A 380 mm long battery slides into a robot under an equipment shelf. Two of these parts guide its lid from above. When it is drawn out 300 mm it overhangs the sill, and they keep its tail from rising.

Datum: underside of the shelf, z up; y rearward.

- Battery lid: top at z = −32.4. Its tail edge is at y = 133 when home and y = −166 when drawn out. A cleat on it, 6 mm high, passes under the cross rails beside these parts.
- Cross rails 20 × 20 mm lie under the shelf at y = −150 to −130 and 70 to 90, with 5.5 mm holes through their middles.
- The shelf has M5 threads at y = −205, −140 and 80.
- The door's inside is at y = −297.
- Upward load at the tail: 95 N on each part.
- The lid is bare aluminium and must slide without grease.
- Needed: 200 a year.

Bare aluminium has to slide on it dry, which points to acetal. The whole shape is one side profile, so it is milled from 20 mm plate, and only the screw holes need a jig. A laser would taper the running face and melt ridges into it at this thickness, and acetal gives off formaldehyde when it burns. A 4 mm cutter leaves a 2 mm radius in the inner corner at the first rail, which clears the rail's edge, rounded to 1.5 mm.

The running face lies 31 mm below the shelf, 1.4 mm above the lid. That is free when the battery is level, and stops the tail early when it tips. The nose rises 20 mm over 50 mm of length, so a battery offered at a slight angle finds its way in.

In front of the first rail the part is solid up to the shelf. The tail presses at y = −166, inside that block, so the 95 N goes straight up. Behind it an 11 mm strip runs under both rails.

Three countersunk M5 screws go up into the shelf, two of them through the rails, so they clamp the rails as well. Their heads lie 0.2 mm below the running face.

The model, in build123d:

```python
"""Top skid."""

import functools
from build123d import *

UP = (0, 0, 1)
DOWN = (0, 0, -1)
HEAD = (Align.CENTER, Align.CENTER, Align.MAX)
CLEAR = {3: 3.4, 4: 4.5, 5: 5.5, 6: 6.6, 8: 9, 10: 10.5, 12: 13}
SINK = {4: 9, 5: 11.2}
MODULE = 20
POST_YS = (-150, 90)
CROSS_YS = (POST_YS[0] + MODULE / 2, POST_YS[1] - MODULE / 2)
SKID_W = 20
TOP_SKID_YS = (-276, -226, 100)
TOP_SKID_H = 31
TOP_SKID_NOSE = 11
TOP_SKID_HOLES = (-205, *CROSS_YS)
TOP_SKID_SUNK = 0.2


def at(x, y, z, way=UP):
    """A place whose z axis points along way."""
    return Plane((x, y, z), x_dir=(0, 1, 0) if abs(way[0]) > 0.5 else (1, 0, 0), z_dir=way).location


def level(points, z, way=UP):
    return [at(x, y, z, way) for x, y in points]


def holes(places, d, depth):
    with Locations(*places):
        Cylinder(d / 2, depth, align=HEAD, mode=Mode.SUBTRACT)


def sunk_holes(places, d, mouth, depth):
    holes(places, d, depth)
    with Locations(*places):
        Cone(d / 2, mouth / 2, (mouth - d) / 2, align=HEAD, mode=Mode.SUBTRACT)


def countersunk(places, d, depth, sunk=0):
    """For countersunk screws whose heads lie so far under the face."""
    sunk_holes(places, CLEAR[d], SINK[d] + 2 * sunk, depth)


TOP_SKID_PLACES = level([(0, y) for y in TOP_SKID_HOLES], -TOP_SKID_H, DOWN)


@functools.cache
def make_top_skid():
    """Hangs from the shelf and under the cross rails; its nose leads the battery in, and its flat running face holds the battery's tail down when it is drawn out, with the lid's cleat 5 under the rails."""
    (nose, knee, tail), rail = TOP_SKID_YS, CROSS_YS[0] - MODULE / 2 - 1
    with BuildPart() as skid:
        with BuildSketch(Plane.YZ):
            Polygon((nose, 0), (nose, -TOP_SKID_NOSE), (knee, -TOP_SKID_H), (tail, -TOP_SKID_H), (tail, -MODULE), (rail, -MODULE), (rail, 0), align=None)
        extrude(amount=SKID_W / 2, both=True)
        countersunk(TOP_SKID_PLACES, 5, TOP_SKID_H, TOP_SKID_SUNK)
    return skid.part


result = make_top_skid()
```
